We need the leg that carries one wheel drive below a rover's frame. Two of this hand go on each rover, so 80 a year, plus as many mirrored.

The datum is the axle. The frame's underside is 93 mm above it: a side tube covers the outboard 49 mm, and an end tube covers 40 to 90 mm toward the rover's end. The drive slides in from inboard and its motor sticks out that way. Its 64 mm nose points outboard, with four M8 screws on an 82 mm circle, the first 26° above the horizontal toward the rover's end.

Over both hands, the gear case reaches 63 mm toward the rover's end, 92 mm toward the middle, 89 mm up and 55 mm down. A 4 mm doubler, 118 mm wide, lies inside round the nose, and a 1.5 mm plate closes the bottom. Stay within 80 mm below the axle.

Worst load at the tyre, 200 mm below the axle and 87 mm outboard of this part: 956 N up, 765 N sideways, with 105 N m of drive torque.

The side load governs. About the frame's underside it makes 765 × 0.293 = 224 N m, and the upward load adds 956 × 0.087 = 83 N m. A flat plate would fold, so the leg is a channel with 88 mm deep flanges. At the frame, the flange toward the rover's middle is held only over the 49 mm under the side tube. Counting no more than that on either flange, the section modulus is 2.75 cm³, and the 307 N m make 307 / 2.75 = 112 MPa, a third of the 355 MPa at which S355 yields.

It is laser-cut from 2 mm S355 and bent twice. Both bends run from top to bottom, so there are no relief notches to start a crack. The inboard side stays open for the drive.

The channel is 182 mm wide, set off so that its inner faces lie 65 mm and 113 mm from the axle. The case clears them by 2 mm and 21 mm, and the outer flange lands under the end tube, where it can be welded. The height is 151.5 mm, which leaves the bottom plate just below the case.

The web has a 64.6 mm hole for the nose and four 9 mm screw holes.

CAD program (FreeCAD, mm):

```python
"""Leg. A channel whose bends run through from top to bottom, so that it needs no relief.

The origin lies on the web's outboard face, at the frame's underside and midway across the channel.
X points toward the rover's end, Y up and Z inboard; the axle is at X 24, Y -93.
"""

import FreeCAD as App
import Part
from FreeCAD import Vector
from math import cos, radians, sin

AXLE_X = 395
TYRE_D = 400
AXLE_Z = TYRE_D / 2
FRAME_Z = 293
LEG_X, LEG_L, LEG_W, LEG_H, LEG_T, LEG_R = 371, 182, 88, 153, 2, 6
FOOT_T = 1.5  # a plate welded under each leg closes it
MOTOR_RISE = 64
NOSE_D = 64
MOUNT_R = 41


def circle_of(radius, count, start=0, centre=(0, 0), span=360):
    """Places evenly spaced on a circle."""
    return [(centre[0] + radius * cos(a), centre[1] + radius * sin(a)) for a in (radians(start + span * k / count) for k in range(count))]


CLEAR = {2: 2.4, 3: 3.4, 4: 4.5, 5: 5.5, 6: 6.6, 8: 9}


def rounded_block(width, z0, bend):
    """Block from z0 to the channel's open side, with its two long edges at z0 rounded."""
    length = LEG_H - FOOT_T
    block = Part.makeBox(width, length, LEG_W - z0, Vector(-width / 2, -length, z0))
    edges = [e for e in block.Edges if abs(e.CenterOfMass.z - z0) < 0.01 and abs(e.CenterOfMass.x) > 1]
    return block.makeFillet(bend, edges)


def rounds(places, d, z0, z1):
    """Cylinders along Z from z0 to z1."""
    return [Part.makeCylinder(d / 2, z1 - z0, Vector(x, y, z0)) for x, y in places]


LEG_AXLE = (AXLE_X - LEG_X, AXLE_Z - FRAME_Z)
LEG_HOLES = [([LEG_AXLE], NOSE_D + 0.6), (circle_of(MOUNT_R, 4, 180 - MOTOR_RISE, LEG_AXLE), CLEAR[8])]

leg = rounded_block(LEG_L, 0, LEG_R + LEG_T).cut(rounded_block(LEG_L - 2 * LEG_T, LEG_T, LEG_R))
for places, d in LEG_HOLES:
    leg = leg.cut(rounds(places, d, 0, LEG_T))

result = leg
Part.show(result)
```
